This hollow pivot carries one side of a robot's tilting wrist and lets a drive shaft pass through it; 400 are needed a year. Its datum is the floor of a Ø73 recess in the wrist, with a Ø53 bore inward of it and four M4 threads on a 63 mm circle; shims of 0.3 to 0.8 mm go in there to set the gears. Outward, the pivot turns in a 30 × 42 × 7 mm ball bearing that lies 11.5 to 18.5 mm from the datum, whatever the shim, needs 1 mm of end play and takes up to 400 N. The 12 mm shaft runs in two bearings of 12 × 21 × 5 mm, with a gear's back 11 mm inward of the shimmed seat and a pulley 23 mm outward. Grease fills the gear space and must not get past, either along the shaft (12 × 18 × 3 mm seal) or round the pivot.

Everything here is concentric: a pilot, an outer journal and two inner bearing seats. All are turned from C45 bar, the pilot first; the second chucking must run true to it, for the gears' sake.

The Ø53 pilot reaches 9 mm inward of the shimmed seat, so 8.2 to 8.7 mm into its bore, and slides when the shim is changed. A groove in it, Ø49 and 3 mm wide, holds a 2.5 mm O-ring squeezed by 0.5 mm. The flange is Ø72 and 5 mm thick, with four 4.5 mm holes.

The shaft's bearings sit at the extreme ends, 23 mm apart between centres, which steadies the overhung gear. Between them the bore narrows to 18 mm. That gives both bearings a shoulder and holds the shaft seal.

The 30 mm journal runs from 9.7 to 19 mm outward of the shimmed seat, so the outer bearing has 11.5 - 0.8 - 9.7 = 1 mm of play behind it with the thickest shim, and 1.5 mm with the thinnest. A journal that started at 10 mm would leave only 0.7 mm with the thickest, and miss the need by 0.3 mm. Over the shaft bearing it still has a 4.5 mm wall.

CAD program (FreeCAD, mm):

```python
"""Trunnion. z = 0 is the flange's underside, which lies on the shim, 0.3 to 0.8 mm outward of the recess's floor; z points outward."""

import math

import FreeCAD as App
import Part
from FreeCAD import Vector

STOCK = 3  # drills start 1 mm more than this above a face
LEAD = 0.5  # lead-in chamfer
FIT = 0.04  # comes off a pilot's diameter
LIGHT_PRESS = 0.01
FLOAT = 1  # end play of the outer bearing on the journal, with the thickest shim
JOURNAL_LOW = 11.5 - 0.8 - FLOAT  # the bearing lies 11.5 mm outward of the recess's floor, and the thickest shim is 0.8 mm
CLEARANCE = {3: 3.4, 4: 4.5, 5: 5.5, 6: 6.6, 8: 9, 10: 11, 16: 18}


def circle_of(diameter, count, start=0):
    angles = [math.radians(start + 360 * k / count) for k in range(count)]
    return [Vector(diameter / 2 * math.cos(a), diameter / 2 * math.sin(a), 0) for a in angles]


def turned(section):
    """A half section of (r, z), turned about z."""
    points = [Vector(r, 0, z) for r, z in section]
    face = Part.Face(Part.makePolygon(points + points[:1]))
    return face.revolve(Vector(0, 0, 0), Vector(0, 0, 1), 360)


def eased(section, size=LEAD):
    """An anticlockwise half section with a lead-in on every square outside corner that has room for one."""
    points = []
    for before, point, after in zip(section[-1:] + section[:-1], section, section[1:] + section[:1]):
        corner = Vector(*point, 0)
        a, b = Vector(*before, 0) - corner, Vector(*after, 0) - corner
        if b.cross(a).z > 0 and abs(a.dot(b)) < 1e-6 and min(a.Length, b.Length) > 2.8 * size:
            for way in (a, b):
                eased_point = corner + way * (size / way.Length)
                points.append((eased_point.x, eased_point.y))
        else:
            points.append(point)
    return points


CORD_DEPTH = 2
SUPPORT_BEARING = (30, 42, 7)
TRUNNION_PILOT = 53
TRUNNION_OD = 72
TRUNNION_T = 5
SHAFT_SEAL = (12, 18, 3)
TRUNNION_SPOTS = circle_of(63, 4, 45)
PINION_BEARING = (12, 21, 5)
TRUNNION_SEAT, JOURNAL_R = (PINION_BEARING[1] - LIGHT_PRESS) / 2, (SUPPORT_BEARING[0] - FIT / 4) / 2
TRUNNION_SECTION = eased([(TRUNNION_SEAT, -9), ((TRUNNION_PILOT - FIT) / 2, -9), ((TRUNNION_PILOT - FIT) / 2, 0), (TRUNNION_OD / 2, 0), (TRUNNION_OD / 2, TRUNNION_T), (17, TRUNNION_T), (17, JOURNAL_LOW),
                          (JOURNAL_R, JOURNAL_LOW), (JOURNAL_R, 19), (TRUNNION_SEAT, 19), (TRUNNION_SEAT, 14), (SHAFT_SEAL[1] / 2, 14), (SHAFT_SEAL[1] / 2, -4), (TRUNNION_SEAT, -4)])
TRUNNION_GROOVE = (TRUNNION_PILOT - 2 * CORD_DEPTH, -6, 3)  # for its O-ring: diameter, place, width


def ring_groove(diameter, low, width):
    base = Vector(0, 0, low)
    return Part.makeCylinder(diameter, width, base).cut(Part.makeCylinder(diameter / 2, width, base))


trunnion = turned(TRUNNION_SECTION)
trunnion = trunnion.cut(ring_groove(*TRUNNION_GROOVE))
for spot in TRUNNION_SPOTS:
    trunnion = trunnion.cut(Part.makeCylinder(CLEARANCE[4] / 2, TRUNNION_T + STOCK + 1, spot))

result = trunnion
Part.show(result)
```
